- An indexing table's camshaft turns at 50 rpm in a needle cage, 40 x 48 x 20 mm, that has no rings of its own. This part is the outer track.
- It sits in a steel plate 18 mm thick, in a through bore of 59.94 mm. Datum: the plate's inner face, with the plate from 0 to 18 mm.
- The needle cage lies from -1 to 19 mm.
- A thrust needle cage with a 60 mm bore runs on each side, from -5 to -2 mm and from 19 to 22 mm. Both need centring. Their fixed races, two rings with a 60.2 mm bore, fill the gaps between cages and plate.
- Rotating faces stand at -5 and 22 mm and must not be touched.
- Load: about 4 kN radial when the motor starts.
- Runs in oil. 400 a year.

Needles roll directly on the bore, so it has to be as hard and smooth as a bearing ring. I turn the sleeve from 100Cr6 tube, harden it through and grind it inside and outside.

The outside is 60 mm, which makes it 0.06 mm tight in the plate, so friction alone holds it. Pressing it in squeezes the bore. I therefore grind the bore to 48.05 mm and let it close toward the 48 mm that the needles want; the first pieces must confirm how far it closes.

At 26 mm, the sleeve is longer than the plate is thick. It stands out 4.5 mm on one side and 3.5 mm on the other, and these two collars centre the thrust cages without further parts. Half a millimetre remains to each rotating face. The outer edges have a slim lead-in, 0.3 by 0.8 mm, so that the sleeve starts straight in its seat.

The part in OpenSCAD (millimetres):

```openscad
// Bearing sleeve.

$fn = 96;

BREAK = 0.3;
CAM_GEAR_X = [115, 140];
CAM_CAGE = [40, 48, 20];
THRUST_CAGE = [60, 85, 3, 7.8, 72.5];
CAM_SLEEVE_BORE = CAM_CAGE[1] + 0.05;
COLLAR_X = [167, 180];

// A turned ring about z; inner and outer are the [radial, axial] sizes of the edge chamfers.
module turned_ring(bore, outside, start, end, inner = [BREAK, BREAK], outer = [BREAK, BREAK]) {
    rotate_extrude()
        polygon([
            [bore / 2, start + inner[1]],
            [bore / 2 + inner[0], start],
            [outside / 2 - outer[0], start],
            [outside / 2, start + outer[1]],
            [outside / 2, end - outer[1]],
            [outside / 2 - outer[0], end],
            [bore / 2 + inner[0], end],
            [bore / 2, end - inner[1]]
        ]);
}

module bearing_sleeve() {  // outer race of the radial needles and pilot of both thrust cages; the plate's inner face lies at z = 145
    turned_ring(CAM_SLEEVE_BORE, THRUST_CAGE[0], CAM_GEAR_X[1] + 0.5, COLLAR_X[0] - 0.5,
                inner = [0.5, 0.5], outer = [BREAK, 0.8]);
}

bearing_sleeve();
```
